- Carries a conveyor's gearmotor and one bearing of the shaft that it drives, and keeps their gears in mesh.
- Origin on the shaft's axis; x along the floor, y up.
- Floor at y = −28, with M5 threads at x = −28 and 75.9. Deck underside at y = 17.
- Shaft: 15 diameter, in a 15 × 28 × 7 ball bearing whose outer ring is to be a press fit.
- Gears: module 1.5, 18 and 41 teeth, so 44.25 between axes. The motor lies on the +x side.
- Gearmotor: 42 diameter, pilot 25, four M4 threads on a 33 circle; 12.5 N m.
- Tooth force about 0.9 kN rated, 1.6 peak.
- 300 a year, indoors.

The mesh depends on the distance between two bores, so I put both in one block and cut them in one set-up. Aluminium 6061 plate, 14 thick, mills quickly and is stiff enough for 1.6 kN.

Height decides the layout. There are 45 mm between floor and deck, and the motor is 42. On the shaft's level it would hit the deck, so I lower its axis by 5.5. It then has 1.5 mm free above and below, and lies 43.9 along x.

The bearing seat is 27.98 and 7 deep, with a 25 hole behind it as a shoulder. The block ends at y = 16.5, which leaves 2.5 mm over the seat, forced by the deck. Two ears 11 high take the M5 screws from above.

CAD program (build123d, mm):

```python
"""Conveyor gear block."""

import math
from functools import cache
from build123d import *

BASE_TOP = 320
FLOOR_T = 6
FLOOR_Z = BASE_TOP + FLOOR_T
MODULE = 1.5
SHAFT_Z = 354
PILLOW_T, PILLOW_R, EAR_H, EAR_HOLE, SHAFT_BEARING = 14, 16.5, 11, 28, (27.98, 7)  # N7 seat of a 6902
CONVEYOR_TEETH = (18, 41)
CONVEYOR_MOTOR_Z = 348.5
CONVEYOR_MOTOR_PCD = 33
CONVEYOR_MOTOR_Y = math.sqrt((MODULE * sum(CONVEYOR_TEETH) / 2) ** 2 - (SHAFT_Z - CONVEYOR_MOTOR_Z) ** 2)
CLEAR = {3: 3.4, 4: 4.5, 5: 5.5, 6: 6.6, 8: 9}
LEAD_IN = 0.5
UP = (0, 0, 1)
REAR = (0, 1, 0)
CUT = Mode.SUBTRACT


def at(x, y, z, way=UP):
    """A place whose z axis points that way."""
    return Plane((x, y, z), x_dir=(0, way[0], 0) if abs(way[0]) == 1 else (1, 0, 0), z_dir=way).location


def level(points, z, way=UP):
    return [at(x, y, z, way) for x, y in points]


def circle_of(count, pcd, start=0):
    return [(pcd / 2 * math.cos(a), pcd / 2 * math.sin(a)) for a in (math.radians(start + 360 * k / count) for k in range(count))]


def outline(*corners):
    """A polygon; a third number rounds that corner."""
    with BuildSketch() as sketch:
        Polygon(*[c[:2] for c in corners], align=None)
        for x, y, radius in (c for c in corners if len(c) > 2):
            fillet(sketch.vertices().sort_by_distance((x, y, 0))[0], radius)
    return sketch.sketch


def prism(sketch, plane, start, end, mode=Mode.ADD):
    extrude(plane.offset(start) * sketch, amount=end - start, dir=plane.z_dir, mode=mode)


def drilled(places, d, depth):
    with Locations(*places):
        Cylinder(d / 2, depth, align=(Align.CENTER, Align.CENTER, Align.MAX), mode=CUT)


def lead_in(places, d):
    """The chamfer that starts a bearing or bush into its seat."""
    with Locations(*places):
        Cone(d / 2, d / 2 + LEAD_IN, LEAD_IN, align=(Align.CENTER, Align.CENTER, Align.MAX), mode=CUT)


GEAR_BLOCK_HOLES = (-EAR_HOLE, CONVEYOR_MOTOR_Y + 32)


def pillow_outline(left, right, reach, back=PILLOW_R + 1):
    """Two ears and a boss round the shaft's axis, which is the origin."""
    low, ear = FLOOR_Z - SHAFT_Z, FLOOR_Z + EAR_H - SHAFT_Z
    return outline((left, low), (right, low), (right, ear, 2), (reach, ear, 4.5), (reach, PILLOW_R, 10), (-back, PILLOW_R, 10), (-back, ear, 4.5), (left, ear, 2))


def ear_holes(along, middle):
    return [at(x, FLOOR_Z + EAR_H - SHAFT_Z, middle, REAR) for x in along]


CONVEYOR_MOTOR_PLACE = Pos(CONVEYOR_MOTOR_Y, CONVEYOR_MOTOR_Z - SHAFT_Z, 0)


@cache
def make_conveyor_gear_block():
    """Holds the gearmotor and the shaft's middle bearing at the gears' centre distance.."""
    with BuildPart() as gear_block:
        prism(pillow_outline(-EAR_HOLE - 8, GEAR_BLOCK_HOLES[1] + 8, CONVEYOR_MOTOR_Y + 21), Plane.XY, 0, PILLOW_T)
        drilled([at(0, 0, PILLOW_T)], *SHAFT_BEARING)
        lead_in([at(0, 0, PILLOW_T)], SHAFT_BEARING[0])
        drilled([at(0, 0, PILLOW_T), CONVEYOR_MOTOR_PLACE * at(0, 0, PILLOW_T)], 25, PILLOW_T)
        drilled([CONVEYOR_MOTOR_PLACE * p for p in level(circle_of(4, CONVEYOR_MOTOR_PCD, 45), PILLOW_T)], CLEAR[4], PILLOW_T)
        drilled(ear_holes(GEAR_BLOCK_HOLES, PILLOW_T / 2), CLEAR[5], EAR_H)
    return gear_block.part


result = make_conveyor_gear_block()
```
